Hidden inside each corner of a stool's frame, a brace ties two rails together behind the leg and holds the top down. The datum is the point where the rails' inner faces would meet, level with the underside of the top: the rails run off at right angles, 20 mm thick and 68 mm deep, and the leg's square head fills the corner for 30 mm along each. The top above is MDF, 25 mm thick, and nothing may break through it or through the rails' painted outer faces. Both come with 2.8 mm pilot holes for the brace's screws: in each rail 76.4 mm from the datum and 12.5 mm down, slanting at 45 degrees towards the leg, and in the top 59 mm out along the diagonal. The rail joints carry the normal loads, so the brace is a second tie should their glue age, but a hand lifting the top may put 300 N on one corner; it works indoors, and 2,400 are made a year.

The leg head's corner reaches 30 x √2 = 42.4 mm out along the diagonal. I set the block's short face at 44 mm, so it clears the head by 1.6 mm and both ends can seat on the rails.

It is an acacia strip 30 x 25 mm, sawn at 45 degrees to 148 mm on the long side and 88 mm on the short, with the grain along it. Two screw holes stand square to the long face, 54 mm either side of the middle, so the screws draw both mitres into the corner. A 4 x 40 screw has 20 mm in the block and 20 mm in the rail; at 45 degrees its tip stops 5.9 mm short of the outer face.

A third hole, upright in the middle, takes a 4 x 45 screw that goes 20 mm into the top and leaves 5 mm over it. At 300 N that is 15 N per mm of depth. All three holes are 4.5 mm with 90-degree countersinks, drilled in a simple jig.

CAD program (FreeCAD, mm):

```python
"""Corner block, way up as fitted: z = 0 is its underside, 25 mm below the brief's datum."""

import FreeCAD as App
import Part
from FreeCAD import Vector

BLOCK_W, BLOCK_T = 30, 25
BLOCK_BACK = 44  # from the frame's inside corner: it clears the leg head, so that both mitres seat
SCREW_HEAD = 8
RAIL_SCREW_X = 54  # from the block's middle
CLEAR_D = 4.5
BLOCK_MID, BLOCK_FACE = BLOCK_BACK + BLOCK_W / 2, BLOCK_BACK + BLOCK_W
RAIL_SEATS = [Vector(s * RAIL_SCREW_X, BLOCK_FACE, BLOCK_T / 2) for s in (1, -1)]
TOP_SEAT = Vector(0, BLOCK_MID, 0)


def screw_hole(seat, direction):
    """Clearance hole with a 90 degree countersink at its seat."""
    shank = Part.makeCylinder(CLEAR_D / 2, BLOCK_W, seat, direction)
    head = Part.makeCone(SCREW_HEAD / 2, 0, SCREW_HEAD / 2, seat, direction)
    return shank.fuse(head)


# A mitred strip across the corner, with its origin at the frame's inside corner and its grain along x
outline = Part.makePolygon([
    Vector(BLOCK_BACK, BLOCK_BACK, 0),
    Vector(BLOCK_FACE, BLOCK_FACE, 0),
    Vector(-BLOCK_FACE, BLOCK_FACE, 0),
    Vector(-BLOCK_BACK, BLOCK_BACK, 0),
    Vector(BLOCK_BACK, BLOCK_BACK, 0),
])
block = Part.Face(outline).extrude(Vector(0, 0, BLOCK_T))
for seat in RAIL_SEATS:
    block = block.cut(screw_hole(seat, Vector(0, -1, 0)))
block = block.cut(screw_hole(TOP_SEAT, Vector(0, 0, 1)))

result = block
Part.show(result)
```
